- Opens a finger joint of a robotic hand when its tendon goes slack. It shares each joint with a mirror-image partner.
- Torque from this one spring: at least 10 N mm with the joint straight, at most 32 N mm with it bent 90°. Together the pair must lift 13 N mm of finger weight.
- Datum: joint axis, x toward the fingertip, z toward the back of the hand.
- It sits round a fixed arbor of 8.6 mm, in a recess 3.3 mm wide.
- The fixed end bears up against a ledge at z=4.9, between x=-6 and -3.3.
- The moving end enters a 1.5 mm hole in the turning piece. The hole runs from x=7.5 to 11, centred on z=4.9, 0.3 mm from the recess floor on the inner side.
- Dry, indoors; a million bends.
- 270 a year.

The recess width and the torque settle this spring between them. I use four turns of 0.6 mm spring steel wire, close-coiled at a pitch of 0.62, which fill about 3.1 of the 3.3 mm.

The mean diameter is 10.2 mm as fitted. Bending the joint winds the coil tighter; at 90° its bore is still 9.0 mm, 0.4 over the arbor, so it never grips.

The stiffness is E I / L = 206,000 × 0.00636 / 133 = 9.8 N mm a radian. Fitted with 75° of preload, the spring gives 13 N mm at straight and 28 at 90°. Two of them lift the finger's 13 N mm twice over.

The program draws the spring as fitted in a straight joint, with that preload in it. Wound to this shape it would give nothing at straight. It must be wound with the moving leg 75° further toward the back of the hand: unloaded, 3.78 turns of 10.8 mm mean diameter, with the legs 101° apart instead of 176°.

The highest bending stress is 28.3 / 0.0212, times 1.05 for the coil's curvature, about 1400 MPa. That is high for a million bends, so samples need a life test.

The legs are straight: 4.9 mm to lie under the ledge, and 10.8 mm to reach well into the hole. Both press the coil onto the top of its arbor.

The part in build123d (millimetres):

```python
"""Return spring, drawn as fitted in a straight joint, not in its unloaded shape."""

import math
from build123d import *

Y = Vector(0, 1, 0)
Z = Vector(0, 0, 1)
TONGUE_W = 10.6
COIL_R = 5.1
COIL_WIRE = 0.6
COIL_TURNS = 4
COIL_PITCH = 0.62
COIL_LEGS = (4.9, 10.8)
LEG_RISE = 4
ARBOR_R = 4.3
COIL_Z = ARBOR_R + COIL_WIRE / 2 - COIL_R
COIL_START = Vector(0, (COIL_WIRE - TONGUE_W) / 2, COIL_Z + COIL_R)
COIL_WAY = Vector(2 * math.pi * COIL_R, COIL_PITCH, 0).normalized()
COIL_TAIL = COIL_START - COIL_WAY * COIL_LEGS[0]


def coil_path(bent):
    coil, whole = Plane((0, COIL_START.Y, COIL_Z), Z, Y), COIL_TURNS + (bent - LEG_RISE) / 360
    turns = [coil * Edge.make_helix(COIL_PITCH, COIL_PITCH * min(whole - k, 1), COIL_R, (0, 0, k * COIL_PITCH)) for k in range(math.ceil(whole))]
    return Wire([Edge.make_line(COIL_TAIL, turns[0] @ 0), *turns, Edge.make_line(turns[-1] @ 1, turns[-1] @ 1 + (turns[-1] % 1) * COIL_LEGS[1])])


bent = 0
left = False

with BuildPart() as part:
    with BuildSketch(Plane(COIL_TAIL, z_dir=COIL_WAY)):
        Circle(COIL_WIRE / 2)
    sweep(path=coil_path(bent))
    if left:
        mirror(about=Plane.XZ, mode=Mode.REPLACE)

result = part.part
```
